Six of these bars form the bed of a spray-painting rack, and the work lies directly on them.

- Each lies across a frame of 8 mm round bar and is welded to it at both ends. The frame's long sides are 517 mm apart between centres and 525 mm over the outside. Nothing may stand out past the frame.
- The usual work is an open shell whose two side walls stand on three of the bars, 325 mm apart and central.
- The heaviest load is 20 kg, carried the same way.
- A fixed steel arm passes 8 mm below the bars at mid-length.
- Spray from below should reach the work, and dried paint is scraped off.
- The work is earthed through these bars.
- At 120 racks a year, 720 are needed.

A bed for spraying should hide as little of the work as it can, so each bar is thin and round: 6 mm S355, sawn to 525 mm, flush with the frame's outside. It has no other features. A round bar touches the work along a narrow line, scrapes clean, and welds well where it crosses the frame.

With 20 kg on three bars, each side wall puts 33 N on a bar, 96 mm from its support. That gives 3.1 N m on a section modulus of 21 mm³, or 148 MPa against a yield of 355.

Stiffness is the price. Under that load the bar sags about 7.5 mm between its supports, and with any give in the frame it can touch the arm 8 mm below. A 20 kg load standing on the middle of three bars would sag them 14 mm if they were free, so they would come to rest on the arm. Heavy work should be spread.

CAD program (FreeCAD, mm):

```python
"""Rack rod."""

import FreeCAD as App
import Part
from FreeCAD import Vector

RACK_W = 525
RACK_ROD = 6
d = RACK_ROD
length = RACK_W

result = Part.makeCylinder(d / 2, length)
Part.show(result)
```
